Eight connectors must be held in the end of a floor-mounted terminal box on a welding positioner. The box is a folded cover, 330 wide and 130 high inside with 2 mm bend radii, which drops over this part; the part is welded to a steel base plate, and its bottom middle is the datum. Six round sockets and two weld-current studs each have an M20 × 1.5 thread 14 long and a collar 24 across flats. The plugs are 27 mm in diameter and tightened by hand. Behind each stud two cable lugs, 40 long, hang down and splay 22° either way. Spatter and dust are about; 12 are needed a year.

The cover has to drop on after welding, so I leave 1 mm at each side and at the top: 328 × 129. The two upper corners are cut off by 2 mm to clear the bends.

In one row eight connectors could stand 43 apart at most, which leaves 16 mm between plugs. I use two rows, at 45 and 100 up, with 60 between neighbours in a row, so fingers have at least 28 mm. The weld studs take the outer ends of the upper row, at 120 either side. Nothing sits below them, so their lugs can hang and splay freely.

The plate is 6 mm S355, laser-cut. At 1.5 pitch that gives four turns of thread, so the sockets screw straight in without nuts. The threads are cut after the plate is welded to the base, so weld heat cannot distort them.

The model, in FreeCAD:

```python
"""Socket plate."""

import FreeCAD as App
import Part
from FreeCAD import Vector

DUCT_WIDE = 330
DUCT_HIGH = 130
DUCT_T = 2
DUCT_PLAY = 1
SOCKET_PLATE_T = 6
SOCKET_THREAD = 20
SOCKET_APART, UPPER_ROW, LOWER_ROW = 60, 100, 45
SOCKETS = [(SOCKET_APART * k, row) for k, row in ((2, UPPER_ROW), (1, UPPER_ROW), (1, LOWER_ROW), (0, UPPER_ROW), (0, LOWER_ROW), (-1, LOWER_ROW), (-1, UPPER_ROW), (-2, UPPER_ROW))]


def duct_wall(thickness):
    x = DUCT_WIDE / 2 - DUCT_PLAY
    y = DUCT_HIGH - DUCT_PLAY
    outline = Part.makePolygon([
        Vector(-x, 0, 0),
        Vector(x, 0, 0),
        Vector(x, y - DUCT_T, 0),  # clears the duct's bends
        Vector(x - DUCT_T, y, 0),
        Vector(-x + DUCT_T, y, 0),
        Vector(-x, y - DUCT_T, 0),
        Vector(-x, 0, 0),
    ])
    return Part.Face(outline).extrude(Vector(0, 0, thickness))


plate = duct_wall(SOCKET_PLATE_T)
holes = [Part.makeCylinder(SOCKET_THREAD / 2, SOCKET_PLATE_T + 2, Vector(x, y, -1)) for x, y in SOCKETS]  # M20 x 1.5
plate = plate.cut(holes)

result = plate
Part.show(result)
```
